- One of two electrodes on top of a robotic mower. When rain wets the surface between them, a small current flows and the mower goes home.
- The pins stand 24 mm apart in the plastic lid.
- Each sits in an upright boss, 7 mm across at its top and 8 mm high. Its bore is 2.93 mm in diameter over the gripping length.
- Below the boss a push-on clip for a 3 mm pin, 0.3 mm thick, and a thin lead need bare metal.
- Hands and cloths wipe over the top, so no sharp edges.
- Always outdoors, wet, with a small voltage across the pair.
- No load but handling.
- 120,000 a year.

With a voltage across wet metal, a plated pin would soon lose its coating and corrode. Solid stainless 304 has nothing to lose.

The head is 6 mm across and 2.2 mm high. It offers rain a bare surface and covers most of the boss, whose bore it closes from above. Its upper edge has a 1.2 mm radius, so a cloth doesn't catch.

The 3 mm shank presses into the 2.93 mm bore. It is 11 mm long, so 3 mm stand out under the 8 mm boss for the clip and the lead. The tip is rounded by 0.3 mm to start it in the bore.

A headed pin suits the number: it is formed from wire in two blows, first a cone, then the head. The head is twice as wide as the shank, and gathering the metal first keeps the wire from buckling.

The part in CadQuery (millimetres):

```python
"""Rain pin."""

import cadquery as cq

head = (
    cq.Workplane("XY")
    .circle(3)
    .extrude(2.2)
    .faces(">Z").edges().fillet(1.2)
    .faces("<Z").edges().fillet(0.2)
)

shank = (
    cq.Workplane("XY")
    .circle(1.5)
    .extrude(-11)
    .faces("<Z").edges().fillet(0.3)
)

pin = head.union(shank)

result = pin
```
